This is the left outer wall of a laboratory incubator's cabinet. It also lets in cooling air for the electronics. Datum: x from the centre plane, y back from the front face, z up from the floor, in mm.

- The wall's outer face is at x = -324, from z = 116 to 985.5. The front frame ends at y = 80; leave a thin seam.
- Welded inside it: the base's flange (outer face x = -322.5, up to z = 139) and a drawer rail (same face, z = 928 to 947).
- The top panel's upper face is at z = 984 and its edge at x = -277; it is welded on from below.
- The rear cover's edge is at x = -258.2, its outer face at y = 625.5.
- Rear panels lie on y = 625.5. Their 4.2 tapping screws bite at (x, z) = (-315, 946), (-292, 340) and (-292, 150), and pass freely at (-286.5, 922.5) and (-286.5, 938.5).
- At least 60 cm² of air openings in the top 100 mm, none wider than 4 mm.
- Indoor use, wiped with ethanol; 1,000 a year.

The wall has to join the base, rail, top and rear panels and stay flat over 870 mm, so it is one sheet of 1.5 mm DC01, punched, folded and powder coated after welding.

Two returns, each 65 mm wide, stiffen it. The top one laps the top panel by 18 mm for spot welds. The rear one stops 0.8 mm short of the rear cover and gives the panel screws their metal: 3.3 mm pilots where they bite, 4.8 mm where they pass. The front edge stands 0.5 mm behind the frame.

Air enters through two bands of staggered slots, 14.5 x 3.2 mm. One band lies above the drawer rail and one below, so the rail covers none. Each band has 88 slots of 44 mm², which makes 78 cm² in all. One repeated slot suits a turret punch.

CAD program (CadQuery, mm):

```python
"""Left side."""

import cadquery as cq

T = 1.5
PILOT = 3.3
CLEAR = 4.8
HALF, BOTTOM, TOP, SEAM, REAR, RETURN = 324, 116, 986, 80, 625.5, 65
FIT = 0.5  # play where one welded assembly slides over another
FRAME_X, SHELL_TOP = HALF + FIT, TOP - FIT
SLOT_L, SLOT_W, SLOT_PITCH, SLOT_ROW = 14.5, 3.2, 26, 6.4
VENT_Y = 95
VENT_Z = (975, 924)
RAIL_TAB_X, RAIL_SCREW_Z = 286.5, (922.5, 938.5)

RAIL_SCREWS = [(-RAIL_TAB_X, z) for z in RAIL_SCREW_Z]
PANEL_SCREWS = [(-315, 946)]
LOWER_SCREWS = [(-292, 340), (-292, 150)]


def fold(plane, start, end):
    """Profile of the side wall, from start to end, with a square bend into its return."""
    return (
        plane.moveTo(-HALF, start)
        .lineTo(-HALF, end - 2 * T)
        .tangentArcPoint((2 * T, 2 * T))
        .lineTo(-HALF + RETURN, end)
        .lineTo(-HALF + RETURN, end - T)
        .lineTo(-HALF + 2 * T, end - T)
        .tangentArcPoint((-T, -T))
        .lineTo(-HALF + T, start)
        .close()
    )


def vents(y, z, columns, rows):
    """A staggered field of slots through the side wall."""
    spots = [(y + (k + row % 2 / 2) * SLOT_PITCH, z - row * SLOT_ROW) for row in range(rows) for k in range(columns - row % 2)]
    return cq.Workplane("YZ").pushPoints(spots).slot2D(SLOT_L, SLOT_W).extrude(-FRAME_X)


def holes(places, d):
    return cq.Workplane("XZ", origin=(0, REAR, 0)).pushPoints(places).circle(d / 2).extrude(2 * T)


def make_side():
    top = fold(cq.Workplane("XZ", origin=(0, SEAM + 0.5, 0)), BOTTOM, SHELL_TOP).extrude(-(REAR - 2 * T - SEAM - 0.5))
    rear = fold(cq.Workplane("XY", origin=(0, 0, BOTTOM)), SEAM + 0.5, REAR).extrude(SHELL_TOP - 2 * T - BOTTOM)
    corner = cq.Workplane("XY", origin=(-HALF + 2 * T, REAR - 2 * T, SHELL_TOP - T)).box(
        RETURN - 2 * T, 2 * T, T, centered=False
    )
    side = top.union(rear).union(corner)
    for z in VENT_Z:
        side = side.cut(vents(VENT_Y, z, 18, 5))
    side = side.cut(holes(PANEL_SCREWS + LOWER_SCREWS, PILOT))
    return side.cut(holes(RAIL_SCREWS, CLEAR))


result = make_side()
```
